Design the die for a 40 mm round punch in a turret press that cuts mild steel up to 4 mm thick. It drops into a holder's pocket of 88.9 mm diameter and 21.2 mm depth, whose floor has a 54 mm slug hole, and its cutting face must stand 30.2 mm above that floor; the punch enters it by 2 mm, and the slug has to fall freely. Each hole loads it with up to π x 40 x 4 x 400 = 201 kN, sheet slides just above it between strokes, and a worn die is pushed out from below through the slug hole; four stations a press make 400 a year, plus replacements.

The cutting edge has to stay sharp under 201 kN a stroke, so the die is D2, turned, vacuum-hardened, and ground on its outside, its land and both faces. On the pocket's floor it presses with 201 kN / 3760 mm² = 53 MPa.

The hole is 40.8 mm, 0.4 mm larger than the punch all round. It stays straight for only 2 mm. The punch enters just as far, so it pushes each slug right through this land. Below it the hole widens to 43.8 mm, and the slug drops without jamming.

The 4 mm sheet sets that gap. Mild steel wants about 20% of its thickness across, which is 0.8 mm. A gap of 0.3 mm would be only 7.5%, so both edges would wear fast and the sheet would grip the punch. The die suits sheet of 3.5 to 4 mm. Thinner sheet would get a heavy burr from it, and takes a die with a smaller DIE_CLEARANCE: 0.3 mm for 1.5 to 2 mm.

At 88.88 mm the outside slips into the pocket, helped by a short taper at the foot. A 2 mm chamfer round the top keeps the edge of a sagging sheet from catching on the 9 mm that stand out of the holder.

The underside reaches inward past the 54 mm slug hole by about 5 mm all round, which gives a tool something to push on from below.

The part in build123d (millimetres):

```python
"""Die C."""

import math
from build123d import *

CUT = Mode.SUBTRACT
HERE = Location()
LEAD_ANGLE = 20
DIE_H = 30.2
DIE_CLEARANCE = 0.8  # across the hole: 20% of 4 mm sheet
DIE_LAND = 2
POCKET_D = 88.9
PUNCH_D = 40


def corner(a, b, c):
    """Unit ways into and out of the corner b, and the angle by which the path turns left there."""
    u, v = (Vector(b[:2]) - Vector(a[:2])).normalized(), (Vector(c[:2]) - Vector(b[:2])).normalized()
    return u, v, math.atan2(u.cross(v).Z, u.dot(v))


def outline(points):
    """The face within points (u, v) or (u, v, corner radius)."""
    runs = []
    for a, b, c in zip(points[-1:] + points[:-1], points, points[1:] + points[:1]):
        p, radius = Vector(b[:2]), b[2] if len(b) > 2 else 0
        u, v, turn = corner(a, b, c)
        leg = radius * math.tan(abs(turn) / 2)
        runs.append([p - u * leg, p + (v - u).normalized() * (radius / math.cos(turn / 2) - radius), p + v * leg] if radius else [p])
    arcs = [Edge.make_three_point_arc(*run) for run in runs if len(run) == 3]
    lines = [Edge.make_line(a[-1], b[0]) for a, b in zip(runs, runs[1:] + runs[:1]) if (a[-1] - b[0]).length > 1e-6]
    return Face(Wire(arcs + lines))


def turn(profile, mode=Mode.ADD, at=HERE):
    """Revolves a closed profile of (diameter, z) about z."""
    revolve((Plane.XZ * outline([(d / 2, *rest) for d, *rest in profile])).moved(at), Axis.Z.located(at), mode=mode)


def lead_in(d, z, length, bore=False, angle=LEAD_ANGLE, at=HERE):
    """A cone at the end z of a shaft or bore of diameter d; it runs out length further along z."""
    rise = 2 * abs(length) * math.tan(math.radians(angle)) * (1 if bore else -1)
    turn([(d + rise, z), (d - rise / 4, z), (d - rise / 4, z + 1.25 * length)], CUT, at)


def rims(part, *places):
    """The circular edges at each (diameter, z)."""
    return [edge for edge in part.edges().filter_by(GeomType.CIRCLE) if any(abs(2 * edge.radius - d) < 0.15 and abs(edge.arc_center.Z - z) < 0.01 for d, z in places)]


d, hole = POCKET_D - 0.02, PUNCH_D + DIE_CLEARANCE
with BuildPart() as part:  # turret die C; the hole widens under the cutting land to free the slug
    turn([(hole + 3, 0), (d, 0), (d, DIE_H), (hole, DIE_H), (hole, DIE_H - DIE_LAND)])
    chamfer(rims(part, (d, DIE_H)), 2)
    lead_in(d, 0, 1.5)

result = part.part
```
